- Keeps an 11 kg drone battery down, lets it snap in from above, and is freed by a thumb.
- Datum: on the frame's top, below the pivot; y points away from the battery's catch edge, z up.
- Pivot: M5 bolt at z = 14, between walls 14 mm apart.
- Base: floor at z = 3, from y = −10 to 28; it must stop the latch at rest and after 18°.
- Catch edge on the battery: upper face at z = 33.4, underside at z = 22, reaching to y = 2.5.
- Spring: 8 mm outside, upright at y = 19, from z = 1.5 to 18.5; pushes with about 18 N.
- Load: 110 N upward if the aircraft tips over. This must not open the latch.
- Gloved hands, spray, 2,000 a year.

The hook grips 5 mm of the catch edge, and the middle of that grip lies right above the pivot. An upward pull therefore has little lever to open it. At worst the tilting battery bears on the hook's tip, 2.5 mm off: 110 × 2.5 = 275 N·mm, against 18 × 19 = 342 N·mm from the spring, so the latch stays shut. The hook's face is square and 0.6 mm above the edge, so the battery seats before it touches.

Above the hook a steep ramp lets the sinking battery push the latch aside. At 18° the tip has moved about 6 mm and clears the edge by more than 1 mm.

The tail reaches to y = 40. A thumb there needs 18 × 19 / 40 = 9 N to start the movement. A heel rests on the base's floor when shut, and the tail's underside meets the floor at full swing.

The outline is milled from 6061-T6 plate and faced to 13.5 mm, which leaves 0.5 mm between the walls. A 10 mm seat is sunk from below for the spring's upper end. Anodising protects the latch.

The model, in build123d:

```python
"""Battery latch. The sinking battery pushes the hook aside by its ramp; a thumb on the tail frees it. Heel and tail stop on the base."""

import math
from collections import namedtuple
from build123d import *

LATCH_PIVOT_Z = 14
LATCH_HOOK_Z = 34
LATCH_BITE = 5
LATCH_SWING = 18
LATCH_TAIL = 40
LATCH_BASE = (20, 20)
LATCH_WALL = 3
LATCH_SPAN = (-10, 28)
LATCH_W, LATCH_SPRING_Y, LATCH_SPRING = LATCH_BASE[0] - 2 * LATCH_WALL - 0.5, 19, (8, 1, 17, 22)  # spring: outside, wire, fitted, free
Bore = namedtuple("Bore", "at along d depth tapped", defaults=[False])
X = Vector(1, 0, 0)
Z = Vector(0, 0, 1)


def sin(degrees):
    return math.sin(math.radians(degrees))


def cos(degrees):
    return math.cos(math.radians(degrees))


def drill(bores):
    add([Solid.make_cylinder(b.d / 2, b.depth, Plane(b.at, z_dir=b.along)) for b in bores], mode=Mode.SUBTRACT)


def outline(corners, plane=Plane.XY):
    """A sketch through corners (x, y) or (x, y, radius)."""
    points = [c[:2] for c in corners]
    clockwise = sum(a[0] * b[1] - a[1] * b[0] for a, b in zip(points, points[1:] + points[:1])) < 0
    with BuildSketch(plane) as sketch:
        Polygon(*(points[::-1] if clockwise else points), align=None)
        for x, y, radius in (c for c in corners if len(c) == 3):
            fillet(sketch.vertices().sort_by_distance((x, y, 0))[0], radius)
    return sketch.sketch


LATCH_SPRING_Z = LATCH_WALL - 1.5
LATCH_UNDER = LATCH_PIVOT_Z - (LATCH_PIVOT_Z - LATCH_WALL) * cos(LATCH_SWING) + LATCH_SPAN[1] * sin(LATCH_SWING)
LATCH_SPRING_SEAT = Bore((0, LATCH_SPRING_Y, LATCH_UNDER), Z, LATCH_SPRING[0] + 2, LATCH_SPRING_Z + LATCH_SPRING[2] - LATCH_UNDER)

tip, throat, hook, top = -LATCH_BITE / 2, LATCH_BITE / 2 + 2.6, LATCH_HOOK_Z, LATCH_SPRING_Z + LATCH_SPRING[2] + 2.5
side = [(-10, LATCH_WALL), (-10, LATCH_PIVOT_Z + 6, 4), (throat, LATCH_PIVOT_Z + 6, 2.6), (throat, hook, 2.6), (tip, hook), (tip, hook + 1.5), (4, hook + 15, 1), (throat + 4, hook + 15, 2),
        (throat + 7, top, 3), (LATCH_TAIL, top, 2), (LATCH_TAIL, top - 4, 1.5), (LATCH_SPAN[1] + 3, LATCH_UNDER), (9, LATCH_UNDER, 2.6), (4, LATCH_PIVOT_Z - 6, 4), (-6, LATCH_PIVOT_Z - 6, 2.6),
        (-6, LATCH_WALL)]
with BuildPart() as latch:
    extrude(outline(side, Plane.YZ), LATCH_W / 2, both=True)
    drill([Bore((-LATCH_W / 2, 0, LATCH_PIVOT_Z), X, 5.1, LATCH_W), LATCH_SPRING_SEAT])

result = latch.part
```
